We need 18 ribs a year, all alike, for the constant-section outer wings of one aircraft. A rib keeps the thin skins in shape and holds up to four lengthwise webs upright.

Datum: n is the distance behind the leading edge, z the height from the chord plane. The 1 mm skins are arcs with their outer crests at n 195, z 32 and -27, falling to 15.5 and -15.5 at n 385. The front spar's web ends at n 58. Its flanges run back to n 90, down to 4 mm below the outer surface. The rear spar starts at n 345.

The webs are 2 mm thick, at n 114, 168, 222 and 276, and are slotted from below up to z 2. A cable loom about 22 mm thick runs at n 302. Optical strain fibres are glued inside both skins at n 93 and must stay free.

Each rib carries up to 400 N of air load.

With 400 N spread over a rib some 290 mm long, stiffness and easy fitting count for more than strength. I cut it by water jet from 5 mm phenolic laminate, which is light and glues well. A laser would char the edges that take the glue, and give off toxic fumes. The jet starts the windows and the loom's hole from drilled holes, so that it does not split the layers. Its 5 mm edge gives the skins a decent bond.

Four slots, 2.2 mm wide, open at the top and reach down to z 2. The webs are slotted from below, so the two halve together into a grid that holds itself square while the glue sets.

The front end is shallower, 4.2 mm below the outer surface, and slides between the spar's flanges. It reaches full height only at n 96. That leaves a gap for the strain fibres at n 93.

A 28 mm hole passes the loom with room to thread it. Three windows of 36 by 28 mm between the webs save mass. The same flat rib also fits the other wing.

CAD program (CadQuery, mm):

```python
"""Outer rib. Slotted from above for the webs; the strain fibres pass behind the front spar's flanges.
Drawn flat: x is the brief's n, y its height z; the thickness lies along the program's z."""

import math
import cadquery as cq

TOP, BELLY = FACES = 1, -1
BOND = 0.15
SLOT_PLAY = 0.2
SKIN_T, SKIN_FRONT, SKIN_REAR, SKIN_REAR_H, CREST_N = 1, 70, 385, 15.5, 195
CREST_H = {TOP: 32, BELLY: 27}
SKIN_R = {f: ((SKIN_REAR - CREST_N) ** 2 + (h - SKIN_REAR_H) ** 2) / (2 * (h - SKIN_REAR_H)) for f, h in CREST_H.items()}
FRONT_SPAR_N = 55
REAR_SPAR_N = 345
WEB_T = 3
CAP_T = 3
OUTER_RIB_T = 5
LOOM_N = 302
SPAN_WEB_T = 2
SPAN_WEB_PITCH = 54
HALVING_Z = 2
FIBRE_N = 93
SPAN_WEB_N = [CREST_N + (k - 1.5) * SPAN_WEB_PITCH for k in range(4)]


def aerofoil(n, face):
    """Height of the outer wing's section: a round nose and the arc of the skin."""
    radius = SKIN_R[face]
    if n >= SKIN_FRONT:
        return CREST_H[face] - radius + math.sqrt(radius ** 2 - (n - CREST_N) ** 2)
    height, rise, k = aerofoil(SKIN_FRONT, face), SKIN_FRONT * (CREST_N - SKIN_FRONT) / radius, max(n, 0) / SKIN_FRONT
    return 2 * (height - rise) * math.sqrt(k) + (2 * rise - height) * k


def contour(n, face, depth):
    """Point (n, z) of the outer wing's section, depth under its surface."""
    lean = math.atan2(aerofoil(n + 1e-6, face) - aerofoil(n, face), 1e-6)
    return n + depth * math.sin(lean), face * (aerofoil(n, face) - depth * math.cos(lean))


def skin_arc(n, face, depth):
    return n, face * (CREST_H[face] - SKIN_R[face] + math.sqrt((SKIN_R[face] - depth) ** 2 - (n - CREST_N) ** 2))


def wing_section(start, end, depth):
    """A plate of the section between two values of n, depth under its surface."""
    # only the rear of the nose is drawn, from n = 42 on
    nose_n = [SKIN_FRONT * (k / 9) ** 2 for k in (7, 8)]
    upper, lower = (
        [contour(n, face, depth) for n in nose_n]
        + [skin_arc(n, face, depth) for n in (SKIN_FRONT, CREST_N, SKIN_REAR)]
        for face in FACES
    )
    return (
        cq.Workplane("XY")
        .moveTo(*upper[0])
        .threePointArc(upper[1], upper[2])
        .threePointArc(upper[3], upper[4])
        .lineTo(*lower[4])
        .threePointArc(lower[3], lower[2])
        .threePointArc(lower[1], lower[0])
        .close()
        .extrude(OUTER_RIB_T / 2, both=True)
        .intersect(cq.Workplane("XY").box(end - start, 100, 100).translate(((start + end) / 2, 0, 0)))
    )


rib = wing_section(FIBRE_N + 3, REAR_SPAR_N - BOND, SKIN_T + BOND).union(
    wing_section(FRONT_SPAR_N + WEB_T + BOND, CREST_N, SKIN_T + CAP_T + SLOT_PLAY)
)

windows = (
    cq.Workplane("XY")
    .pushPoints([(n + SPAN_WEB_PITCH / 2, 2) for n in SPAN_WEB_N[:-1]])
    .box(36, 28, 2 * OUTER_RIB_T)
    .edges("|Z")
    .fillet(28 / 3)
)
slots = (
    cq.Workplane("XY")
    .pushPoints([(n, HALVING_Z + 20) for n in SPAN_WEB_N])
    .box(SPAN_WEB_T + SLOT_PLAY, 40 + SLOT_PLAY, 2 * OUTER_RIB_T)
)
loom_hole = cq.Workplane("XY").center(LOOM_N, 2).circle(28 / 2).extrude(OUTER_RIB_T, both=True)

result = rib.cut(windows).cut(slots).cut(loom_hole)
```
